On a 26650 cell the positive button, 12 mm across, stands only 0.5 mm above the can, whose whole end is negative and is flat out to 25.2 mm diameter. A copper tab 22 mm wide is welded to the button and runs down across the can's edge, so this part has to keep the two apart for the life of the pack, at up to 70 °C, without lifting the tab off the button. Eight cells a module and 50,000 modules make 400,000 a year.

Only half a millimetre of air separates tab and can, and a slight dent in the tab would short the cell. I fill most of that step with a ring of adhesive-backed fish paper, a tough insulator that is cheap to cut on a steel-rule die.

The ring is 0.4 mm thick, adhesive included. One of 0.5 mm, level with the button, would leave nothing for tolerance: fish paper varies by about 10%, so a ring of 0.55 mm would lift the tab 0.05 mm off the button and leave a gap under the weld. At 0.44 mm at most mine stays below the button, and the tab lies flat on the button. The 13 mm hole leaves 0.5 mm round the button for placing it by hand. The outside is 25 mm, just short of where the can's edge starts to round, so the ring sticks down over its whole face. Over the last 0.6 mm of can the tab is held off by the ring's thickness alone.

CAD program (OpenSCAD, mm):

```openscad
// Insulating ring.

$fn = 96;

ring_t = 0.4;  // with adhesive; stays below the 0.5 mm button even 10% thicker
ring_d = 25;
ring_hole = 13;

eps = 0.01;

difference() {
    cylinder(d = ring_d, h = ring_t);
    translate([0, 0, -eps])
        cylinder(d = ring_hole, h = ring_t + 2 * eps);
}
```
